- Job: casing of a small blower that keeps an inflatable toy full: 8.5 l/s at 9,000 rpm while it fills, then about 400 Pa.
- Datum: impeller axis on the base's flat floor, z up, mm. The floor, with the inlet in it, may close the casing below.
- Impeller: 62 across, turning anticlockwise seen from above; disc top at z = 20.7, cupping up to 1 at speed; hub top at 22.9.
- Motor above, shaft down: face at z = 25.3, nose 6.15 across, two M2 holes 16.5 apart along x.
- A cut-out, 7 × 3.5 × 15, must stay against the motor's flat at y = 9.15, to which it is glued.
- Outlet: upward at (70, -27) into a foam ring, 48/40 across, free underside at z = 40.4, to be squeezed by 1.2.
- Floor posts for 2.6 screws, 5.6 across, 10 high: (-36, 36), (-45, -31), (96, -12).
- Keep y above -52. A gearbox lies beyond y = 49 where x > -6, beyond y = 40 where x > 29, and beyond y = 18 where x > 44.
- 50,000 a year.

Because the floor can close the casing, the volute is one ABS moulding, open below, with 1.6 mm walls and 0.7° of draft, and needs no second half to seal.

The spiral opens from 33.5 mm radius at the tongue to 48 mm, so the impeller's disc, with the draft, has about 2.3 mm there and the air gathers without being squeezed. The duct behind it is 26 mm wide and 23.7 high: 8.5 l/s through 616 mm² is 14 m/s. It turns up into a round chimney of about 41 mm bore, whose rim ends at z = 41.6 and sinks 1.2 mm into the foam.

The roof's underside at z = 23.7 leaves 3 mm over the disc, enough for its cupping. The motor's face sits on the roof, centred by its nose, so casing and impeller share one axis. Three hollow ears slip over the floor posts and locate the casing before the screws go in. The ear at (-36, 36) stands farthest from the wall, so its flange is 20 across: at 17 it would lap only 0.4 mm into the spiral's wall, which would leave a neck 5 mm wide and 1.6 thick that a fall may crack. At 20 the neck is 11 mm wide. The other two ears stand nearer, and have necks of at least 8 mm with flanges 17 across. A pocket 6 mm high, with about 0.1 mm of play, keeps the cut-out in its place at the motor's flat; the glue between the two holds it there.

The model, in build123d:

```python
"""Volute. The blower's casing: the base's floor closes it below, the motor stands on it, the chimney leads up to the foam ring.
Here the impeller's axis is at x = -80, y = 62, and the base's floor at z = 9."""

import math
from build123d import *

WALL, THIN = 2, 1.6
CLEAR_Z = 7  # the base's underside, above the ground
FLOOR_Z = CLEAR_Z + WALL
DECK_Z = 55
BOSS = 5.6
BORE = 2.9
MOTOR_FLATS = 18.3
MOTOR_NOSE = 6.15
MOTOR_HOLES = 16.5
FAN = (-80, 62)
SCROLL_R, TONGUE_ANGLE, SCROLL_Z = (34, 48), -40, 32.7
CHIMNEY, CHIMNEY_R = (FAN[0] + 70, 35), 21
GASKET = 4
GASKET_SQUEEZE = 1.2
CUT_OUT = (7, 3.5, 15)  # a bimetal switch against the motor's flat, in its lead
CHIMNEY_Z = DECK_Z - THIN - GASKET + GASKET_SQUEEZE
VOLUTE_EARS, VOLUTE_EAR_Z = [(-116, 98), (-125, 31), (16, 50)], 19
CUT = Mode.SUBTRACT


def drafted(face, z0, z1, draft=1.0):
    """The face carried from z0 to z1, narrowing on its way."""
    face = Pos(0, 0, z0) * face
    if face.normal_at().Z * (z1 - z0) < 0:
        face = -face
    return Solid.extrude_taper(face, (0, 0, z1 - z0), draft) if draft else Solid.extrude(face, (0, 0, z1 - z0))


def draw(sketch, z0, z1, draft=1.0, mode=Mode.ADD):
    add([drafted(face, z0, z1, draft) for face in sketch.faces()], mode=mode)


def oblong(x0, x1, y0, y1, r=0.0):
    face = Face(Wire.make_polygon([(x0, y0), (x1, y0), (x1, y1), (x0, y1)]))
    return face.fillet_2d(r, face.vertices()) if r else face


def slab(x0, x1, y0, y1, z0, z1, r=0.0, draft=1.0, mode=Mode.ADD):
    """A block, rib or pocket from z0 to z1, narrowing on its way."""
    add(drafted(oblong(x0, x1, y0, y1, r), z0, z1, draft), mode=mode)


def posts(places, d, z0, z1, draft=1.0, mode=Mode.ADD):
    """Round bosses or pockets, d across at z0 and narrowing toward z1."""
    height = abs(z1 - z0)
    starts = [Plane((x, y, z0), z_dir=(0, 0, z1 - z0)) for x, y in places]
    add([Solid.make_cone(d / 2, d / 2 - height * math.tan(math.radians(draft)), height, at) if draft else Solid.make_cylinder(d / 2, height, at) for at in starts], mode=mode)


def bores(places, d, z0, z1, lead=0.3):
    """Holes from z0 to z1, with a lead-in at z0."""
    posts(places, d, z0, z1, 0, CUT)
    posts(places, d + 2 * lead, z0, z0 + math.copysign(lead, z1 - z0), 45, CUT)


CUT_OUT_PLACE = (FAN[0], FAN[1] + (MOTOR_FLATS + CUT_OUT[1]) / 2)


def scroll_outline(grow):
    """The spiral round the impeller, the duct, and the foot of the chimney."""
    def at(angle):
        r = SCROLL_R[0] + (SCROLL_R[1] - SCROLL_R[0]) * (angle - TONGUE_ANGLE) / (270 - TONGUE_ANGLE) + grow
        return (FAN[0] + r * math.cos(math.radians(angle)), FAN[1] + r * math.sin(math.radians(angle)))

    with BuildSketch(mode=Mode.PRIVATE) as outline:
        with BuildLine():
            first = ThreePointArc(at(TONGUE_ANGLE - 20), at(20), at(100))
            TangentArc(at(100), at(270), tangent=first % 1)
            Line(at(270), at(TONGUE_ANGLE - 20))
        make_face()
        add(oblong(FAN[0], CHIMNEY[0], at(270)[1], FAN[1] - 22 + grow))
        with Locations(CHIMNEY):
            Circle(CHIMNEY_R + grow + 0.4)
        if grow:
            fillet(outline.vertices().sort_by_distance((*at(TONGUE_ANGLE), 0))[0], 2)
    return outline.sketch


top = SCROLL_Z + THIN
holes = [(FAN[0] + side * MOTOR_HOLES / 2, FAN[1]) for side in (-1, 1)]
with BuildPart() as part:
    draw(scroll_outline(THIN), FLOOR_Z, top, 0.7)
    posts([CHIMNEY], 2 * (CHIMNEY_R + THIN), top, CHIMNEY_Z, 0.7)
    posts(VOLUTE_EARS[:1], 20, FLOOR_Z, FLOOR_Z + THIN)  # this ear stands farthest from the wall, and needs a wider flange to join it
    posts(VOLUTE_EARS[1:], 17, FLOOR_Z, FLOOR_Z + THIN)
    posts(VOLUTE_EARS, BOSS + 3.6, FLOOR_Z + THIN, VOLUTE_EAR_Z + THIN)
    (x, y), half, back = CUT_OUT_PLACE, CUT_OUT[0] / 2 + 0.1, CUT_OUT[1] / 2 + 0.05  # a pocket keeps the cut-out in its place at the motor's flat, where glue holds it
    slab(x - half - 1.4, x + half + 1.4, y - back + 0.3, y + back + 1.4, top, top + 6)
    slab(x - half - 0.1, x + half + 0.1, y - back, y + back + 0.1, top + 6, top, mode=CUT)
    draw(scroll_outline(0), FLOOR_Z, SCROLL_Z, 0.7, CUT)
    posts([CHIMNEY], 2 * CHIMNEY_R - 0.2, SCROLL_Z, CHIMNEY_Z, 0.7, CUT)
    posts(VOLUTE_EARS, BOSS + 0.5, FLOOR_Z, VOLUTE_EAR_Z, mode=CUT)
    posts(VOLUTE_EARS, BORE, VOLUTE_EAR_Z, VOLUTE_EAR_Z + THIN, 0, CUT)
    bores([FAN], MOTOR_NOSE + 0.1, top, SCROLL_Z)
    posts(holes, 2.3, top, SCROLL_Z, 0, CUT)

result = part.part
```
